A display model's rotor turns by hand at the stern of a nacelle. This part closes the nacelle and carries the rotor's bearing. It must come out again for service.

Stations are in mm along the rotor's axis, positive aft:
- Nacelle: 120 mm outside, 114 mm bore, ending at -0.4. A bulkhead inside has its aft face at -8, with a 26 mm central hole and three M4 threads on a 38 mm circle.
- Bearing: a finished metal sleeve, 16 mm in diameter, from -29 to 21. Its last 2 mm are a 20 mm flange. Once it is glued in, a flanged bush is pressed into each end; the bushes' flanges stand 2 mm out.
- A 16 mm collar turns with the shaft from 23 to 31.
- The rotor's hub, 52 mm in diameter, runs from 31 to 81. No fastener may show once it is on.
- Load: 100 N down on the hub's aft edge.
- Six a year, in the nacelle's yellow.

The hand's load reaches the bulkhead with 100 N x 89 mm = 8.9 N m. I seat the fairing's back on the bulkhead out to a radius of 56.2 mm. Even with one of the three M4 screws straight above the axis, the most loaded pulls only 8,900 x 75.2 / (75.2² + 2 x 46.7²) = 67 N. The rim stands 0.4 mm clear of the nacelle, so the screws close the seat and not the visible seam.

The screws sit in 8 mm counterbores, all within the hub's 26 mm radius, and the hub hides them. Pillars of 11 mm take their clamping to the bulkhead. Three 3 mm ribs tie the central tube through the pillars to the spigot.

That tube has a 16.6 mm bore, which leaves 0.3 mm a side for glue round the sleeve, so the print's accuracy does not matter. A shoulder at 19 takes the flange, and a 22 mm recess clears the collar.

Sintered nylon builds the 2.5 mm curved shell with its tube, pillars and ribs in one piece.

The model, in build123d:

```python
"""Stern fairing. Closes a nacelle and carries the bearing sleeve in its stern tube; its three screws lie under the hub."""

import math
from build123d import *

WIDE_PLAY = 0.3  # each side of the sleeve in its printed bore, for glue
LEAD, SMALL_LEAD = 0.5, 0.3  # lead-in chamfers
CLEAR = {3: 3.4, 4: 4.5, 5: 5.5, 6: 6.6}  # clearance holes, ISO 273 medium
SKIN = 2.5
RIB_T = 3
ACCESS_D = 8
POD_D = 120
POD_WALL = 3
SPIGOT_L = 8
POD_R, POD_BORE_R = POD_D / 2, POD_D / 2 - POD_WALL
FAIRING_RIM, FAIRING_BELLY, FAIRING_CROWN, FAIRING_L = 4, (46, 11.5), 17, 30
GLAND_R, GLAND_TO, NECK_R = 31, 23, 26
HUB_AT = FAIRING_L + 1
FAIRING_PLAY = 0.3
FAIRING_SCREW_R, FAIRING_SCREWS_FROM, FAIRING_SCREW_SEAT, FAIRING_PILLAR_D = 19, 30, 9, 11
BUSH_FLANGE_T = 2
COLLAR_L = 8
TUBE_D, NECK_BORE = 22, 22  # the fairing's stern tube, and the recess for the aft collar
SLEEVE_D = 16
SLEEVE_L = 50
SLEEVE_FLANGE_T = 2
AFT_COLLAR = HUB_AT - COLLAR_L  # the collar's forward end; the hub seats on its aft end
SLEEVE_END = AFT_COLLAR - BUSH_FLANGE_T
SLEEVE_AT = SLEEVE_END - SLEEVE_L
SLEEVE_PROUD = 2  # its inboard end stands out of the nylon, so that the press bears on metal only
TUBE_AT, TUBE_END = SLEEVE_AT + SLEEVE_PROUD, SLEEVE_END - SLEEVE_FLANGE_T
UP = (Align.CENTER, Align.CENTER, Align.MIN)


def around(radius, start):
    """Three places on a circle."""
    return [(radius * math.cos(math.radians(start + a)), radius * math.sin(math.radians(start + a))) for a in (0, 120, 240)]


def fairing_screws():
    return around(FAIRING_SCREW_R, FAIRING_SCREWS_FROM)


spigot, belly = POD_BORE_R - FAIRING_PLAY, FAIRING_BELLY
bore, roof, tube = spigot - SKIN, FAIRING_CROWN - SKIN, TUBE_D / 2
with BuildPart() as fairing:
    with BuildSketch(Plane.XZ):
        with BuildLine():
            Polyline((bore, FAIRING_RIM - 0.5), (bore, -SPIGOT_L), (spigot - LEAD, -SPIGOT_L), (spigot, LEAD - SPIGOT_L),
                     (spigot, 0), (POD_R, 0), (POD_R, FAIRING_RIM))
            ThreePointArc((POD_R, FAIRING_RIM), belly, (GLAND_R, FAIRING_CROWN))
            Polyline((GLAND_R, FAIRING_CROWN), (GLAND_R, GLAND_TO - 1), (GLAND_R - 1, GLAND_TO), (NECK_R, GLAND_TO), (NECK_R, FAIRING_L),
                     (NECK_BORE / 2, FAIRING_L), (NECK_BORE / 2, TUBE_END), (0, TUBE_END), (0, TUBE_AT), (tube - LEAD, TUBE_AT),
                     (tube, TUBE_AT + LEAD), (tube, roof), (GLAND_R - 1, roof))
            ThreePointArc((GLAND_R - 1, roof), (belly[0] - 1, belly[1] - SKIN), (bore, FAIRING_RIM - 0.5))
        make_face()
    revolve(axis=Axis.Z)
    for k in range(3):  # ribs from the tube through each pillar to the spigot
        with BuildSketch(Plane.XZ.rotated((0, 0, FAIRING_SCREWS_FROM + 120 * k))):
            Polygon((0, -SPIGOT_L), (bore + 1, -SPIGOT_L), (bore + 1, FAIRING_RIM), (belly[0], belly[1] - 1), (GLAND_R, FAIRING_CROWN - 1),
                    (0, FAIRING_CROWN - 1), align=None)
        extrude(amount=RIB_T / 2, both=True)
    with Locations(*fairing_screws()):
        with Locations((0, 0, -SPIGOT_L)):  # pillars down to the bulkhead
            Cylinder(FAIRING_PILLAR_D / 2, FAIRING_CROWN + SPIGOT_L, align=UP)
        with Locations((0, 0, FAIRING_L)):
            CounterBoreHole(CLEAR[4] / 2, ACCESS_D / 2, FAIRING_L - FAIRING_SCREW_SEAT)
    with Locations((0, 0, TUBE_END)):  # the sleeve is bonded in here, with its flange on the floor of the recess
        CounterSinkHole(SLEEVE_D / 2 + WIDE_PLAY, SLEEVE_D / 2 + WIDE_PLAY + SMALL_LEAD, SLEEVE_L, 90)

result = fairing.part
```
